In a robot's ankle drive, a crank pulls a rod through a ball joint. Needed is the pin that fixes the ball to the crank's end. Measure from the crank's inner face.

- Crank arm: aluminium, 9 mm thick, with a reamed 12 mm hole.
- Ball: 8 mm bore, 14 mm wide, 11.3 mm across its flat ends. Its near end is level with the arm's inner face, over the hole. It must not turn or slide on the pin; the joint moves between ball and outer ring.
- The ball is fitted, and can be taken off again, from its free side.
- Load: 1,200 N at the robot's toe makes 132 N m at the ankle. Two rods share it with a lever of 28 mm when the foot points fully down, so about 2.4 kN acts across the pin at the ball's middle. It reverses at every step.
- 80 a year.

Held at one end only, the pin is a short cantilever. The load acts 7 mm from the crank: 2,400 × 7 = 17 N m. On an 8 mm stem that gives about 330 MPa, reversing, which rules out aluminium. I turn it from 42CrMo4, harden and temper it to a strength of 1,300 MPa, and grind both seats and the radius between them in one holding so that they run true.

The stem bends most just where it meets the thicker seat. A sharp corner there would more than double the stress, to over 700 MPa, and 42CrMo4 of that strength bears about 550 in reversal. So the corner has a radius of 1 mm, which keeps the stress to about 500 MPa. The clamped ball takes part of the bending, which is the reserve.

The ball's bore needs a 1.2 mm chamfer on the crank's side, or the ball would sit on the radius and not on the step. I ask the ball's designer for it. It leaves a ring from 10.4 to 11.3 mm across to clamp on, about 15 mm². A clamping force of 5 kN presses on it with about 330 MPa, which steel bears.

In the crank it is thicker. A 12.04 mm seat, 9 mm long, is pressed into the arm and spreads the load over the softer metal. A head, 15 mm across and 1.5 mm thick, stops on the arm's outer face. It sets the pin's depth and keeps a side pull of the rod from drawing it through. The clamping force itself stays within the pin.

The 8.01 mm stem fills the ball's bore and ends after 13.8 mm, 0.2 mm short of the ball's far face. An M5 screw with a washer therefore presses on the ball, not on the pin, and clamps it against the step between the two diameters. With that screw out, the ball can be drawn off.

CAD program (build123d, mm):

```python
"""Ankle crank pin, of 42CrMo4 hardened and tempered to 1,300 MPa."""

import math
from functools import cache
from typing import NamedTuple
from build123d import *

SEAT = 0.01
TIGHT = 0.04
CLAMP_GAP = 0.2
PITCH = {2: 0.4, 2.5: 0.45, 3: 0.5, 4: 0.7, 5: 0.8, 6: 1, 8: 1.25}
FLAT = "ISO10642"
BUTTON = "ISO7380"
BALL_W = 14
ANKLE_PIN_D = 8
CRANK_ARM_T, CRANK_PIN_SEAT, CRANK_PIN_HEAD = 9, 12, (15, 1.5)
CRANK_PIN_ROOT = 1  # radius between stem and seat, ground; a 1.2 mm chamfer in the ball's bore clears it
Z = Vector(0, 0, 1)
CUT = Mode.SUBTRACT
DOWN = (Align.CENTER, Align.CENTER, Align.MAX)


def turned(*corners, mode=Mode.ADD):
    """Revolves a half section about z, from corners (diameter, z); a third number chamfers that corner."""
    points, path = [Vector(c[0] / 2, 0, c[1]) for c in corners], []
    for k, corner in enumerate(corners):
        p = points[k]
        path += [p + (points[j % len(points)] - p).normalized() * corner[2] for j in (k - 1, k + 1)] if len(corner) > 2 else [p]
    revolve(Face(Wire.make_polygon(path)), Axis.Z, mode=mode)


def frame(origin, z=Z, x=None):
    return Plane(origin, x_dir=x, z_dir=z).location


def holes(places, d, depth, countersink=0):
    with Locations(*places):
        Cylinder(d / 2, depth, align=DOWN, mode=CUT)
        if countersink:
            Cone(d / 2, countersink / 2, (countersink - d) / 2, align=DOWN, mode=CUT)


class Bolts(NamedTuple):
    """Like screws: places on the face that they enter, and grip, the depth at which their thread begins to hold."""
    places: tuple
    standard: str
    m: float
    length: float
    grip: float
    sink: float = 0

    @property
    def name(self):
        return f"{self.standard} M{self.m:g}x{self.length:g}"

    @property
    def head(self):
        return 0.1 if self.standard == FLAT else self.sink

    @property
    def thread(self):
        return math.ceil(2 * (self.head + self.length - self.grip + 1.6 * PITCH[self.m])) / 2

    def at(self, *frames):
        return self._replace(places=tuple(f * p for f in frames for p in self.places))

    def mouths(self):
        return [p * Pos(0, 0, -self.grip) for p in self.places]


def tap(*sets, through=0):
    """Tapped holes; a blind one is drilled two pitches deeper."""
    for b in sets:
        holes([p * Pos(0, 0, 0.5) for p in b.mouths()], b.m, (through or b.thread) + 0.5)
        if not through:
            holes(b.mouths(), b.m - PITCH[b.m], b.thread + 2 * PITCH[b.m])


WASHERS = {4: ("NF E25-514 M", 4.3, 10, 0.8), 5: ("NF E25-514 M", 5.3, 12, 1), 6: ("ISO 7093", 6.4, 18, 1.6)}  # standard, bore, outside, thickness
CRANK_PIN_BOLT = Bolts((frame((0, 0, -BALL_W - WASHERS[5][3]), -Z),), BUTTON, 5, 8, WASHERS[5][3])


@cache
def make_ankle_crank_pin():
    """From the crank's inner face: a head, a seat that is pressed into the crank, and a stem on which the screw clamps the ball against that seat."""
    (head, t), stem, seat_d, foot = CRANK_PIN_HEAD, ANKLE_PIN_D + SEAT, CRANK_PIN_SEAT + TIGHT, CLAMP_GAP - BALL_W
    with BuildPart() as pin:
        turned((0, foot), (stem, foot, 0.3), (stem, 0), (seat_d, 0, 0.3), (seat_d, CRANK_ARM_T), (head, CRANK_ARM_T), (head, CRANK_ARM_T + t, 0.5), (0, CRANK_ARM_T + t))
        fillet(pin.edges().filter_by(GeomType.CIRCLE).filter_by_position(Axis.Z, -0.1, 0.1).sort_by(SortBy.RADIUS)[0], CRANK_PIN_ROOT)
        tap(CRANK_PIN_BOLT)
    return pin.part


result = make_ankle_crank_pin()
```
